A drone's electronics sit under a sixteen-sided cover, with a radio aerial inside it. Four of its facets also hold the cover down. Design that facet, 240 a year.

Heights are from its foot, in mm. The sheet's middle stands upright 149 from the cover's axis up to 76, then slopes inward at 36° to 120, as its neighbours do. They join it at 22.5°, edge to edge. A flat disc, 176 across, lies on top and is cemented on. A ring inside, 2 thick, has its underside at 17.5 and sends a 20 wide tab through the facet's middle. An M3 screw goes through at height 9 into a bracket behind.

On one facet in four an aerial's foot plugs into the slope, with 0.4 of play all round in an opening 40 wide at 35 up the slope, narrowing to 29 at 69. On the others warm air should leave there. Sun and dry weather.

Metal would shut in the aerial, so the facet is plastic. ASA stands sunlight, can be cemented with solvent and bends when hot. I laser-cut it flat from 1.5 mm sheet and bend it twice over a form, which needs no mould. Cutting gives off styrene and some hydrogen cyanide, so the laser runs closed, with its fumes drawn off outdoors.

The first bend starts the slope. The second turns a level 10 mm lip inward at the top, which gives the disc a face to be cemented to. The blank is about 58 mm wide at the foot and tapers toward the lip. The program's 0.3 mm seam comes out as 0.6 mm at the inner face, and as 1.2 mm at the outer face of the upright part. Thin solvent doesn't bridge that, so the seams are filled with ASA dissolved in solvent.

The tab's slot is 20.3 x 2.3 mm, so the ring places the panel while the cement sets. The screw hole is 4 mm for a 3 mm screw, to take up the error of a hand-built cover. The opening in the slope fits the aerial's foot and is an air outlet elsewhere. Two 1.6 mm slots and four small holes add to it.

CAD program (CadQuery, mm):

```python
"""Screwed panel."""

import math
import cadquery as cq

FACETS = 16
CANOPY_R = 149
PANEL_T, PANEL_BEND, PANEL_SEAM = 1.5, 1.5, 0.3
BAND_H, SLOPE_H, SLOPE, LIP = 76, 44, 36, 10
SLOPE_RUN = SLOPE_H / math.tan(math.radians(SLOPE))
WINDOW, WINDOW_R = [(35, -20), (69, -14.5), (69, 14.5), (35, 20)], 1  # up the slope, and across
VENT_HOLES, VENT_SLOTS, VENT_SLOT_W = [(18, 21.5, 4), (6.5, 24, 1.6)], [(6.5, 26), (30, 22)], 1.6  # up the slope, across and diameter; up the slope and length
RING_Z = 17.5
RING_T = 2
TAB_W = 20
TAB_PLAY = 0.3
CANOPY_SCREW_Z, CANOPY_SCREW_HOLE = 9, 4

FACET = 360 / FACETS
SLOPE_PLANE = cq.Plane(origin=(0, 0, BAND_H), xDir=(-SLOPE_RUN, 0, SLOPE_H), normal=(SLOPE_H, 0, SLOPE_RUN))
TAB_SLOT = (TAB_W + TAB_PLAY, RING_T + TAB_PLAY)


def panel_half_width(x):
    return (CANOPY_R + x - PANEL_T / 2) * math.tan(math.radians(FACET / 2)) - PANEL_SEAM / 2


def sheet_side(offset):
    """The corners of one face of the bent sheet, at an offset from its middle."""
    low = offset * math.tan(math.radians(90 - SLOPE) / 2)
    high = offset * math.tan(math.radians(SLOPE) / 2)
    return [
        (offset, 0),
        (offset, BAND_H + low),
        (-SLOPE_RUN + high, BAND_H + SLOPE_H + offset),
        (-SLOPE_RUN - LIP, BAND_H + SLOPE_H + offset),
    ]


def slope_openings():
    window = cq.Sketch().polygon(WINDOW + WINDOW[:1]).vertices().fillet(WINDOW_R)
    openings = cq.Workplane(SLOPE_PLANE).placeSketch(window).extrude(PANEL_T, both=True)
    for up, across, d in VENT_HOLES:
        openings = openings.pushPoints([(up, -across), (up, across)]).circle(d / 2).extrude(PANEL_T, both=True)
    for up, length in VENT_SLOTS:
        openings = openings.pushPoints([(up, 0)]).slot2D(length, VENT_SLOT_W, 90).extrude(PANEL_T, both=True)
    return openings


def band_openings():
    return (
        cq.Workplane("YZ")
        .moveTo(0, RING_Z + RING_T / 2)
        .rect(*TAB_SLOT)
        .moveTo(0, CANOPY_SCREW_Z)
        .circle(CANOPY_SCREW_HOLE / 2)
        .extrude(PANEL_T, both=True)
    )


def panel():
    """One facet of the cover: upright band, slope, and a lip under the disc.

    The origin is at the foot, in the sheet's middle. X points outward, so the cover's axis is at X = -149.
    """
    outer, inner = sheet_side(PANEL_T / 2), sheet_side(-PANEL_T / 2)
    sheet = cq.Workplane("XZ").polyline(outer + inner[::-1]).close().extrude(CANOPY_R / 4, both=True)
    for side, radius in ((outer, PANEL_BEND + PANEL_T), (inner, PANEL_BEND)):
        for x, z in side[1:3]:
            sheet = sheet.edges(cq.selectors.NearestToPointSelector((x, 0, z))).fillet(radius)

    back, front = -SLOPE_RUN - 2 * LIP, -PANEL_T / 2
    side = [(back, panel_half_width(back)), (front, panel_half_width(front)), (1, panel_half_width(front))]
    outline = (
        cq.Workplane("XY")
        .polyline([(x, -y) for x, y in side] + side[::-1])
        .close()
        .extrude(2 * BAND_H)
    )
    return sheet.intersect(outline).cut(band_openings()).cut(slope_openings())


result = panel()
```
